Design the cover over the electronics of a room-disinfection tower; it also carries the controls. Heights are from the head's sealing shoulder, on the tower's axis.

- A sponge ring, 252 to 262 mm in diameter and 5 mm thick, lies on the shoulder and should be squeezed to 3.5 mm.
- The ring lies in a groove. Above the groove, from height 5 to 9, the head's spigot is 257.4 mm in diameter.
- Four M4 posts end at height 37, on a 216 mm circle at 30, 150, 240 and 300°.
- A circuit board fills x = ±50, y = -82 to -8.
- To be fitted: stop button, start button and buzzer (M16, 18 mm long), a timer (M7, 17 mm body) and four motion sensors (M10, 13 mm nuts) that together look all round.
- A hand slapping the stop button must not turn the timer.
- IP54, frequent wiping, knocks in transport. 150 a year.

A shallow round cover without seams suits spinning: the mandrel is cheap enough for 150 a year, and there is no joint to leak. The sheet is 2 mm 5052, which forms well and can be anodised.

The cap is 262 mm across and 35.5 mm high. Its top rests on the posts just as its rim reaches 3.5 mm above the shoulder, so the posts set the sponge's squeeze, not the screws. Inside, 258 mm leaves 0.3 mm round the spigot. A 6 mm edge radius sheds water and suits a cloth.

The controls lie on a 78 mm radius, on the half away from the board. Buzzer, stop, start and timer follow at 0, 45, 90 and 135°, which puts stop and timer 110 mm apart.

Four 10.2 mm holes in the side, on the diagonals, take the sensors. They are 18.5 mm above the rim, so the nuts clear both the spigot and the upper corner.

The part in CadQuery (millimetres):

```python
"""Cap. z = 0 is its rim, 3.5 above the head's sealing shoulder; HEAD_Z, CAP_Z, CAP_TOP and SENSOR_Z are heights above the floor."""

import math
import cadquery as cq

CLEAR = {3: 3.4, 4: 4.5, 5: 5.5, 6: 6.6}  # ISO 273 medium clearance holes


def polar(radius, angle):
    return radius * math.cos(math.radians(angle)), radius * math.sin(math.radians(angle))


GASKET_SET = 3.5
BUTTON_HOLE = 16.2
LAMP_R = 108
HEAD_Z = 1121
HEAD_R = 131
HEAD_SEAM = 40
CAP_TOP, CAP_EDGE = 1200, 6
CAP_T = 2
CAP_Z = HEAD_Z + HEAD_SEAM + GASKET_SET
CAP_H = CAP_TOP - CAP_Z
CAP_POSTS = [polar(LAMP_R, angle) for angle in (30, 150, 240, 300)]  # uneven, so that the cap's screws fit one way only
SENSOR_Z = 1183
SENSOR_ANGLES = (45, 135, 225, 315)
SENSOR_THREAD = 10
BUZZER_AT, STOP_AT, START_AT, KNOB_AT = (polar(78, angle) for angle in (0, 45, 90, 135))  # a palm on the stop is clear of the knob
POT_HOLE = 7.2

CAP_HOLES = [(STOP_AT, BUTTON_HOLE), (START_AT, BUTTON_HOLE), (BUZZER_AT, BUTTON_HOLE), (KNOB_AT, POT_HOLE), *((at, CLEAR[4]) for at in CAP_POSTS)]
SENSOR_HOLE = SENSOR_THREAD + 0.2

cap = (
    cq.Workplane("XY")
    .circle(HEAD_R)
    .extrude(CAP_H)
    .faces(">Z")
    .edges()
    .fillet(CAP_EDGE)
    .faces("<Z")
    .shell(-CAP_T)
)
for at, d in CAP_HOLES:
    cap = cap.faces(">Z").workplane(origin=(0, 0, CAP_H)).pushPoints([at]).hole(d)

sensor = (
    cq.Workplane("YZ", origin=(HEAD_R, 0, SENSOR_Z - CAP_Z))
    .circle(SENSOR_HOLE / 2)
    .extrude(2 * CAP_T, both=True)
)
for angle in SENSOR_ANGLES:
    cap = cap.cut(sensor.rotate((0, 0, 0), (0, 0, 1), angle))

result = cap
```
